Two button-head screws hold the flat shank of a laminate spring to the body of a prosthetic foot. Their heads alone would press too hard on the laminate. Design what goes between.

Take the lower screw's axis as datum. It is an M10 with a 17.5 mm head; the upper one, 29 mm above it, is an M12 with a 21 mm head. Tightening gives about 10 kN and 15 kN. The shank's rear face is flat from 29 mm below the datum to its top edge, 42.3 mm above. It is 48 mm wide at the lower screw, 39 at the upper and 34.6 at the top, where its corners have R7. The holes in the laminate are 10.5 and 12.5 mm.

The screws are short, so every millimetre here is lost from their thread. A foot shell rubs nearby, with sweat and rain. 1,500 a year.

Directly under the M12 head the laminate would see 15,000 N on a ring of 21 over 12.5 mm, or 67 MPa. With 2 mm of steel between, the load spreads to about 25 mm across and the pressure falls to about 40 MPa. More thickness would cost thread, so it stays at 2 mm.

One plate serves both screws. At 32 × 52 mm it stays inside the shank's tapering outline and reaches past both heads. Its corners have R6.5, close to those of the shank.

The holes are 13 and 11 mm, 1 mm over the screws, so that the plate never decides where the screws sit.

It is flat, so it is laser-cut from stainless 304 sheet, then tumbled and passivated against sweat. The outer edges are rounded by 0.4 mm on both faces. They neither cut into the laminate nor chafe the shell.

The model, in build123d:

```python
"""Clamp plate.

The origin is the plate's middle, 15 above the lower screw's axis, on the face that lies on the laminate.
y points up the shank, z toward the screws' heads. BOLT_Z and PLATE_Z are heights above the foot's own zero,
which lies 124.5 below the lower screw's axis.
"""

from collections import namedtuple
from build123d import *

BOLT_Z, BOLT_PITCH = 153.5, 29
Bolt = namedtuple("Bolt", "z pitch head_d head_h key")
BOLTS = {12: Bolt(BOLT_Z, 1.75, 21, 6.6, 8), 10: Bolt(BOLT_Z - BOLT_PITCH, 1.5, 17.5, 5.5, 6)}  # ISO 7380 heads
PLATE_HOLE_PLAY = 1
PLATE_W, PLATE_H, PLATE_T, PLATE_R, PLATE_Z, PLATE_EDGE_R = 32, 52, 2, 6.5, 139.5, 0.4

with BuildPart() as plate:
    with BuildSketch():
        RectangleRounded(PLATE_W, PLATE_H, PLATE_R)
        for size, bolt in BOLTS.items():
            with Locations((0, bolt.z - PLATE_Z)):
                Circle((size + PLATE_HOLE_PLAY) / 2, mode=Mode.SUBTRACT)
    extrude(amount=PLATE_T)
    fillet([edge for face in plate.faces().filter_by(Plane.XY) for edge in face.outer_wire().edges()], PLATE_EDGE_R)

result = plate.part
```
